- Frames a three-digit LED display in the front panel of a rack fan tray, carries its lens, and holds the circuit board behind the panel.
- Datum: centre of the display on the panel's front face; z points outward.
- Panel: 2 thick, window 43 x 24, four 6 mm holes at x ±34, y +5 and -10.5. All of these must be hidden from the front.
- Board: 1.6 thick, front face at z -7, 2.6 mm holes in line with the panel's. Spacers 5 long with a 5.3 bore fill the space between panel and board.
- Display: 37.6 x 19, face at z +1.
- Lens: flat sheet, 78 x 28.4 x 2, to be located above and below and to clear the display. An adhesive film round the display's opening holds it.
- Room: switch faces begin at x ±51; the panel is 43.5 high.
- Surroundings: dry air up to 50 °C, next to powered 12 V electronics.
- Quantity: 3,000 a year.

One moulding can be frame, locator and fixing at once, and 3,000 a year justifies a simple two-plate mould. The material is ABS V0, flame-retardant because it sits next to live electronics. The mould parts at the back of the bezel, with no undercuts and with 1° of draft on all walls but the rails' 2 mm high inner faces.

The bezel is 78 x 35, so it covers the outer holes by 2 mm. Its 2 mm plate puts the lens 1 mm in front of the display. Rails 3 wide and 2 high locate the lens with 0.3 mm a side and finish flush with it.

Behind, a 42.2 x 23.2 rim centres the case in the window with 0.4 mm a side. The 39.4 x 20.4 aperture clears the display by at least 0.7 mm.

Four 4.6 mm bosses pass through panel and spacers. They are 6.4 long, 0.6 short of the board, so screws from behind clamp the whole stack instead of bottoming on the bosses. Their 1.8 mm holes take 2.2 mm tapping screws and stop at the bezel plate, which stays unbroken in front.

The model, in CadQuery:

```python
"""Display case."""

import cadquery as cq

CHASSIS_T = 2
WINDOW = (43, 24)
BEZEL, PLATE_T, RAIL_W, RAIL_ROUND, LENS_T = (78, 35), 2, 3, 1.5, 2
APERTURE, CASE_CORNER, CASE_PLAY, ROOT_ROUND, DRAFT = (39.4, 20.4), 0.8, 0.4, 0.3, 1
BOSS_X, BOSS_ROWS, BOSS_D, BOSS_HOLE = 34, (5, -10.5), 4.6, 1.8  # beside the wire sockets on the circuit board; off centre, so that the board goes on one way
BOSSES = [(side * BOSS_X, y) for y in BOSS_ROWS for side in (-1, 1)]
SPACER_L = 5
BOARD_Y = CHASSIS_T + SPACER_L
BOSS_L = BOARD_Y - 0.6  # short of the board, so that its screws clamp the panel between bezel and spacers
ON_FLOOR = (True, True, False)

rim = (WINDOW[0] - 2 * CASE_PLAY, WINDOW[1] - 2 * CASE_PLAY)
rim_outline = cq.Sketch().rect(*rim).vertices().fillet(CASE_CORNER + (rim[0] - APERTURE[0]) / 2)
aperture_outline = cq.Sketch().rect(*APERTURE).vertices().fillet(CASE_CORNER)

# the bed of the lens, between two rails
bed = (
    cq.Workplane("XY", origin=(0, 0, PLATE_T))
    .box(2 * BEZEL[0], BEZEL[1] - 2 * RAIL_W, 2 * LENS_T, centered=ON_FLOOR)
    .edges("|X")
    .fillet(ROOT_ROUND)
)
collar = cq.Workplane("XY").placeSketch(rim_outline).extrude(-CHASSIS_T, taper=DRAFT)
bosses = cq.Workplane("XY").pushPoints(BOSSES).circle(BOSS_D / 2).extrude(-BOSS_L, taper=DRAFT)
aperture = (
    cq.Workplane("XY")
    .placeSketch(aperture_outline)
    .extrude(PLATE_T + LENS_T, both=True, taper=-DRAFT)
)
boss_holes = (
    cq.Workplane("XY", origin=(0, 0, -BOSS_L))
    .pushPoints(BOSSES)
    .circle(BOSS_HOLE / 2)
    .extrude(BOSS_L, taper=DRAFT)
)

case = (
    cq.Workplane("XY")
    .rect(*BEZEL)
    .extrude(PLATE_T + LENS_T, taper=DRAFT)
    .faces(">Z")
    .edges("|X")
    .fillet(RAIL_ROUND)
    .cut(bed)
    .union(collar)
    .union(bosses)
)

# the roots of the collar and the bosses, on the back of the plate
back = cq.selectors.BoxSelector(
    (-BEZEL[0] / 2 + 1, -BEZEL[1] / 2 + 1, -0.1),
    (BEZEL[0] / 2 - 1, BEZEL[1] / 2 - 1, 0.1),
    boundingbox=True,
)
case = case.edges(back).fillet(ROOT_ROUND).cut(aperture).cut(boss_holes)

result = case
```
